Design the housing of a robot's shoulder joint, which also carries the upper arm. Heights are from the joint's output face, along its axis.

- The collar of the link before, 148 mm across with its rubber band, fills the first 22 mm. The band's lip runs on the housing's end face.
- A gear with its bearing plate, 142 mm across, sits from 28.5 to 65 mm. Twelve M5 screws on a 132 mm circle come 8.5 mm out of its back.
- The motor's stator, 115 mm across, sits from 72.5 to 94.5 mm, with windings 7 mm longer at each end.
- Brake and circuit boards, up to 108 mm across, stand on a floor at 119 mm. Eight M3 threads in it hold the boards' three pillars, the brake's bracket, a heat bridge and a post for cable ties. The brake ratchet sweeps 90.4 mm and runs just below that floor. Its 8 mm stop pin slides 47.5 mm off the axis.
- The arm tube leaves square to the axis at 103.2 mm. Its 122 mm spigot, 15 mm long, starts 98 mm out and has twenty radial M5 threads 7.5 mm further on. They are 18° apart, but one stands 3° off its place, so that the arm goes on one way only.
- Wires run from the arm tube to the boards.
- A brake stop gives 569 N m.
- 800 a year, with a plastic cap over the boards.

Everything sits on one axis, so the barrel is a stepped bore cut from the front: 142 mm for the gear, then 115 mm for the stator. The shoulder between them takes the gear's screws. The barrel is 150 mm across, which leaves 3 to 4 mm around the gear's own steel ring.

The arm's neck is 136 mm across and its blend reaches almost 180 mm up. I therefore slant the open rim, from 120.5 mm on the far side to 181 mm over the neck. The neck meets a closed wall, while the boards stay easy to reach.

A 32 mm wide window leads the wires from the neck to the boards. The hollow neck needs a sand core. The rest is gravity die cast A356-T6, then bored, milled and drilled.

The side collar is 5 mm thick, so that the screws can draw it onto the spigot: 20 × 5.8 kN × 0.2 × 0.061 = 1,415 N m, over twice a brake stop.

The part in CadQuery (millimetres):

```python
"""Shoulder housing."""

import math
import cadquery as cq

SHOULDER_Z = 165.2
BASE_HIGH = 62
ROOT_NECK = 98
PITCH = {3: 0.5, 5: 0.8}
CLEAR = {5: 5.5}
LEAD = 0.5
FLUSH = 0.25
OFF_PITCH = 3  # degrees, of the first screw, so that a link goes on one way only
RECESS = 4.5
STOP_PIN = 8
STOP_PIN_HOLE = 14.5
BRAKE_ANGLE = 120
PILLAR_ANGLE = 60
BRIDGE_SCREWS_X = 7
GEAR_SCREWS = 12
SOLENOID_FEET = [(0.6, 14, 0), (-2, 20, 0)]

# The barrel and its mouth
r, top_r, long = 75, 70, 195
mouth_r, mouth, mouth_screw = 74, 22.5, 5
neck_z = SHOULDER_Z - BASE_HIGH
rim_low, rim_high = 120.5, 181
room_x, room_r = -1.8, top_r - 2

# The port of the neck
reach = ROOT_NECK
port_r, collar_r, spigot, throat, port_high = 68, 66, 61, 53, 15
screw, screw_z, screw_count, screw_first = 5, 7.5, 20, 9

# Gear, stator and boards
gear_r, gear_screws_r, ring_z, plate_end, long_screw = 71, 66, 28.5, 65, 45
stator_r, stack, turns, deck = 57.5, 22, 7, 119
stack_end = plate_end + 0.5 + turns + stack
window = (32, 88, 150)
ledge_r, tooth_r, pillar_r, bridge_y = 41.3, 45.2, 50, -50.5
recess_r, rod_r, pin_r = tooth_r + 1.5, tooth_r + 1.7, tooth_r + 2.3


def polar(r, angle):
    return r * math.cos(math.radians(angle)), r * math.sin(math.radians(angle))


def around(count, first=0):
    return [first + 360 * k / count for k in range(count)]


def tapped(spots, screw, depth, way=1):
    """A blind thread is drilled three pitches deeper."""
    pitch = PITCH[screw]
    thread = spots.circle(screw / 2).extrude(way * depth)
    return thread.union(spots.circle((screw - pitch) / 2).extrude(way * (depth + 3 * pitch)))


def skin_r(z):
    """A barrel swells from its mouth to its belly, and tapers to the top of its cap."""
    belly, ease = rim_low - 14, 12
    if z < belly:
        return r - (r - mouth_r) * ((belly - z) / (belly - mouth)) ** 2
    return r - (r - top_r) * (math.hypot(z - belly, ease) - ease) / (math.hypot(long - belly, ease) - ease)


def barrel(low, high):
    side = [(skin_r(z), z) for z in (low + (high - low) * k / 10 for k in range(11))]
    return (
        cq.Workplane("XZ")
        .moveTo(*side[0])
        .spline(side[1:], includeCurrent=True)
        .lineTo(0, high)
        .lineTo(0, low)
        .close()
        .revolve(360, (0, 0), (0, 1))
        .rotate((0, 0, 0), (0, 0, 1), 170)
    )


def neck():
    """The side neck: round at its port, and blended into the barrel all round."""
    wide, tall, sunk = port_r + 0.6 * (r - port_r), min(port_r + min(reach - r, 8), neck_z - mouth - 0.5), 0.25
    wide = min(wide, tall)
    rails = []
    for angle in around(48, 10):
        c, s = polar(1, angle)
        y, z = wide * s, neck_z + tall * c
        root_r = skin_r(z) - sunk
        root = cq.Vector(math.sqrt(root_r**2 - y**2), y, z)
        start = cq.Vector(reach, port_r * s, neck_z + port_r * c)
        knee = cq.Vector(min((root_r**2 - start.y * y) / root.x, (reach + root.x) / 2), start.y, start.z)
        rail = [start * (1 - t) ** 2 + knee * (2 * t * (1 - t)) + root * (t * t) for t in (0.0, 0.25, 0.5, 0.75, 1.0)]
        rails.append(rail + [cq.Vector(0, 0.7 * y, neck_z + 0.7 * tall * c)])
    hoops = [
        cq.Wire.assembleEdges([cq.Edge.makeSpline(list(points), periodic=True, parameters=list(range(49)))])
        for points in zip(*rails)
    ]
    faces = [
        cq.Face.makeFromWires(hoops[0]),
        cq.Solid.makeLoft(hoops[:-1]).Faces()[0],
        cq.Solid.makeLoft(hoops[-2:], True).Faces()[0],
        cq.Face.makeFromWires(hoops[-1]),
    ]
    return cq.Solid.makeSolid(cq.Shell.makeShell(faces)).fix()


def spin_on_neck(points):
    """Revolves an outline of (radius, height) about the axis of the neck."""
    half = cq.Plane(origin=(reach, 0, neck_z), xDir=(0, 0, 1), normal=(0, 1, 0))
    return cq.Workplane(half).polyline(points).close().revolve(360, (0, 0), (0, 1))


def collar():
    body = spin_on_neck([
        (spigot, -1), (collar_r, -1), (collar_r, port_high - 0.3), (collar_r - 0.3, port_high),
        (spigot + LEAD, port_high), (spigot, port_high - LEAD),
    ])
    # Takes the head of an ISO 10642 screw just under the face.
    hole_r, sink_r = CLEAR[screw] / 2, (2.24 * screw + 2 * FLUSH) / 2
    depth, over = collar_r - spigot + 0.5, 1
    hole_x = reach + screw_z
    hole = (
        cq.Workplane("XZ", origin=(hole_x, 0, neck_z + collar_r))
        .polyline([(0, over), (sink_r + over, over), (hole_r, hole_r - sink_r), (hole_r, -depth), (0, -depth)])
        .close()
        .revolve(360, (0, 0), (0, 1))
        .rotate((hole_x, 0, 0), (hole_x, 0, 1), 17)
    )
    first, *others = around(screw_count, screw_first)
    for angle in [first + OFF_PITCH, *others]:
        body = body.cut(hole.rotate((0, 0, neck_z), (1, 0, neck_z), angle))
    return body


def neck_room():
    """The cored hollow of the neck, the window that takes the wires to the boards, and the notch for the motor's leads."""
    wide, low, high = window
    hollow = spin_on_neck([
        (0, 5 - reach), (port_r - 6, 5 - reach), (port_r - 6, -12),
        (throat, -5), (throat, port_high + 5), (0, port_high + 5),
    ])
    core = cq.Workplane("XY").circle(r - 0.5).extrude(long).rotate((0, 0, 0), (0, 0, 1), 180)
    opening = (
        cq.Workplane(cq.Plane(origin=(stator_r + 3.5, 0, (low + high) / 2), xDir=(0, 0, 1), normal=(1, 0, 0)))
        .slot2D(high - low, wide)
        .extrude(r - stator_r - 2)
    )
    notch = (
        cq.Workplane("XY", origin=(stator_r, 0, stack_end - 1))
        .slot2D(18, 10)
        .extrude(deck + 3 - stack_end)
    )
    return hollow.cut(core).union(opening).union(notch)


def front_bore():
    """Seats of gear and stator, and the room for the windings."""
    windings, back = stator_r - 1.2, stack_end + turns + 1.5
    return (
        cq.Workplane("XZ")
        .polyline([
            (0, mouth), (gear_r + LEAD, mouth), (gear_r, mouth + LEAD), (gear_r, plate_end),
            (stator_r + LEAD, plate_end), (stator_r, plate_end + LEAD), (stator_r, stack_end),
            (windings, stack_end), (windings, back), (ledge_r, back), (ledge_r, deck - RECESS),
            (recess_r, deck - RECESS), (recess_r, deck), (0, deck),
        ])
        .close()
        .revolve(360, (0, 0), (0, 1))
    )


def front_holes():
    deep = long_screw - (plate_end - ring_z) + 1.7 * PITCH[mouth_screw]
    spots = cq.Workplane("XY", origin=(0, 0, plate_end)).pushPoints(
        [polar(gear_screws_r, a) for a in around(GEAR_SCREWS, 15)]
    )
    return tapped(spots, mouth_screw, deep)


def rear_holes():
    """For the boards' pillars, the tie post, the heat bridge and the solenoid's bracket."""
    pillars = [polar(pillar_r, a) for a in around(3, PILLAR_ANGLE)]
    # Beside the window, where the bus from the neck is tied.
    tie_y = window[0] / 2 + 3.3
    tie_post = (math.sqrt((room_r - 4.3) ** 2 - tie_y**2), tie_y)
    bridge = [(side * BRIDGE_SCREWS_X, bridge_y) for side in (-1, 1)]
    solenoid_frame = cq.Location((0, 0, 0), (0, 0, 1), BRAKE_ANGLE) * cq.Location((rod_r, 0, 0))
    bracket = [(solenoid_frame * cq.Location(at)).toTuple()[0][:2] for at in SOLENOID_FEET]
    spots = cq.Workplane("XY", origin=(0, 0, deck)).pushPoints([*pillars, tie_post, *bridge, *bracket])
    return tapped(spots, 3, 6, way=-1)


# A plane across the barrel that rises toward the neck.
rim_plane = cq.Plane(
    origin=(0, 0, (rim_low + rim_high) / 2),
    xDir=(2 * r, 0, rim_high - rim_low),
    normal=(rim_low - rim_high, 0, 2 * r),
)
above_rim = cq.Workplane(rim_plane).rect(400, 400).extrude(200)
rear_room = cq.Workplane("XY", origin=(room_x, 0, deck)).circle(room_r - room_x).extrude(long - deck)
stop_pin_hole = (
    cq.Workplane("XY", origin=(0, 0, deck))
    .pushPoints([polar(pin_r, BRAKE_ANGLE)])
    .circle(STOP_PIN / 2)
    .extrude(-STOP_PIN_HOLE)
)

result = (
    barrel(mouth, long)
    .union(neck())
    .cut(above_rim)
    .union(collar())
    .cut(neck_room())
    .cut(front_bore())
    .cut(rear_room)
    .cut(front_holes())
    .cut(rear_holes())
    .cut(stop_pin_hole)
)
```
